- Holds a gearmotor and swings it 3.8° clockwise, so that its pinion leaves a gear. 800 a year.
- Datum: motor axis in mesh, and the motor's face; x across, y up.
- Motor: 368 g, 32 mm across; pilot 19.97 mm, 2 mm high; four M3 threads, 6 mm deep, on a 26 mm circle. A 13.5 mm pinion must pass through.
- Pivot pin, 8.03 mm, at (−16.88, 18.17).
- Link pin, 6.03 mm, at (32.51, −19.62), pulled upward with up to 98 N, 19 mm behind the motor's face.
- In mesh: an adjustable stop against a 10 mm post at (52.6, 9.8), met from below.
- Released: rest against a 10 mm post at (10.0, −21.7).
- Gear axis at (17.6, 27.6). Its teeth begin 7.5 mm in front of the motor's face; its 18 mm hub ends 2 mm in front of that face, and its end screw 1.2 mm behind it.
- Tooth load: 189 N through the pivot, 88 N outward.

Motor, pins and stop all meet the carrier in one plane, so it can be a flat plate: 6 mm 6061, cut by laser. It leaves 1.5 mm to the gear's teeth. Pilot, pivot and link-pin bores are made in one set-up, because their spacing decides how the teeth meet.

A 36 mm disc backs the motor. It has a 16 mm hole for the pinion and a counterbore 2.5 mm deep for the pilot. Countersunk screws keep the front flat toward the gear.

From the disc grow a 16 mm wide boss for the pivot, an 11 mm arm for the link pin and an 8 mm arm for the stop, with a web between the two arms. The side of the link arm itself meets the release post. An M3 thread through the stop arm takes a set screw, so the backlash can be set after assembly. Both pins are pressed in.

The model, in FreeCAD:

```python
"""Carrier.

x and y start from the middle of the servo's base plate, so the motor's axis in mesh is at (-17.6, -12.8).
The front, toward the gear, lies on z = 0 and the motor's face on z = 6."""

import math
import FreeCAD as App
import Part
from FreeCAD import Vector

AXIS = (0, 14.8)  # the output axis, which is the gear's, stands above the middle of the base plate
M3 = 3
M3_CLEAR = 3.4
M3_SINK = 6.9
MODULE = 0.5
GEAR_TEETH = 106
PINION_TEETH = 25
CENTRES = MODULE * (GEAR_TEETH + PINION_TEETH) / 2
MOTOR_ANGLE = 237.5  # direction from the output axis to the motor


def polar(centre, radius, angle):
    return (centre[0] + radius * math.cos(math.radians(angle)), centre[1] + radius * math.sin(math.radians(angle)))


def bearing_to(start, end):
    return math.degrees(math.atan2(end[1] - start[1], end[0] - start[0]))


MOTOR = polar(AXIS, CENTRES, MOTOR_ANGLE)
MOTOR_PILOT_D = 20
MOTOR_SCREW_CIRCLE = 26
CARRIER_T = 6
CARRIER_DISC_D = 36
PIVOT_BOSS_D = 16
PINION_HOLE, PILOT_SEAT = 16, 2.5  # the pinion passes; the gearhead's pilot has a counterbore
PIVOT_ARM = 24
PIVOT = polar(polar(AXIS, MODULE * GEAR_TEETH / 2, MOTOR_ANGLE), PIVOT_ARM, MOTOR_ANGLE - 90)
MOTOR_SCREWS = [polar(MOTOR, MOTOR_SCREW_CIRCLE / 2, 90 * k) for k in range(4)]
PIVOT_D = 8
STANDOFF_D = 10
MESH_STOP = (35, -3)
STOP_GAP = 2
LUG_W = 8
LUG_END = 4.5
STOP_WAY = bearing_to(PIVOT, MESH_STOP) + 90
LUG = polar(MESH_STOP, -(STANDOFF_D + LUG_W) / 2 - STOP_GAP, STOP_WAY)
SOLENOID = (14, 9.5)  # middle of the solenoid that pulls the link pin
PLUNGER_EYE = 34.5
LINK_L = 7.5
LINK_LEAN = 7
LINK_PIN_D = 6
EYE = (SOLENOID[0], SOLENOID[1] - PLUNGER_EYE)
LINK_PIN = polar(EYE, LINK_L, LINK_LEAN - 90)
ARM_W = 11
WEB_REACH = 6


def disc(d, start, end, centre=(0, 0)):
    """A round step, between two heights."""
    return Part.makeCylinder(d / 2, end - start, Vector(*centre, start))


def slot(start, end, width):
    """A bar with round ends about two points, as thick as the carrier."""
    way = bearing_to(start, end)
    r = width / 2
    a, b, c = [Vector(*polar(end, r, way + turn), 0) for turn in (-90, 0, 90)]
    d, e, f = [Vector(*polar(start, r, way + turn), 0) for turn in (90, 180, 270)]
    edges = [
        Part.Arc(a, b, c).toShape(),
        Part.LineSegment(c, d).toShape(),
        Part.Arc(d, e, f).toShape(),
        Part.LineSegment(f, a).toShape(),
    ]
    return Part.Face(Part.Wire(edges)).extrude(Vector(0, 0, CARRIER_T))


def carrier_outline():
    """A disc for the motor, with a boss for the pivot, an arm each for link pin and stop screw, and a web between the arms."""
    outline = disc(CARRIER_DISC_D, 0, CARRIER_T, MOTOR)
    arms = [slot(MOTOR, end, width) for end, width in ((PIVOT, PIVOT_BOSS_D), (LINK_PIN, ARM_W))]

    length = math.dist(LUG, MOTOR)
    lug = Part.makeBox(length, LUG_W, CARRIER_T, Vector(-length, -LUG_W / 2, 0))
    corners = [e for e in lug.Edges if e.BoundBox.ZLength > CARRIER_T / 2 and abs(e.CenterOfMass.x) < 0.01]
    lug = lug.makeFillet(1.5, corners)
    lug.Placement = App.Placement(
        Vector(*polar(LUG, LUG_END, STOP_WAY - 90), 0), App.Rotation(Vector(0, 0, 1), STOP_WAY - 90)
    )

    points = [Vector(*p, 0) for p in (MOTOR, LINK_PIN, polar(LUG, WEB_REACH, STOP_WAY + 90))]
    web = Part.Face(Part.makePolygon(points + points[:1])).extrude(Vector(0, 0, CARRIER_T))

    outline = outline.multiFuse(arms + [lug, web]).removeSplitter()
    corners = [
        e
        for e in outline.Edges
        if e.BoundBox.ZLength > CARRIER_T / 2
        and abs(math.dist((e.CenterOfMass.x, e.CenterOfMass.y), MOTOR) - CARRIER_DISC_D / 2) < 0.01
    ]
    return outline.makeFillet(2.5, corners)


carrier = carrier_outline()
for d, place in ((PINION_HOLE, MOTOR), (PIVOT_D, PIVOT), (LINK_PIN_D, LINK_PIN)):
    carrier = carrier.cut(disc(d, -1, CARRIER_T + 1, place))
carrier = carrier.cut(disc(MOTOR_PILOT_D, CARRIER_T - PILOT_SEAT, CARRIER_T, MOTOR))
for p in MOTOR_SCREWS:
    carrier = carrier.cut(disc(M3_CLEAR, -1, CARRIER_T + 1, p))
    carrier = carrier.cut(Part.makeCone(M3_SINK / 2, M3_CLEAR / 2, (M3_SINK - M3_CLEAR) / 2, Vector(*p, 0)))
start = polar(LUG, -(LUG_W + 1) / 2, STOP_WAY)
way = Vector(*polar((0, 0), 1, STOP_WAY), 0)
carrier = carrier.cut(Part.makeCylinder(M3 / 2, LUG_W + 1, Vector(*start, CARRIER_T / 2), way))

result = carrier
Part.show(result)
```
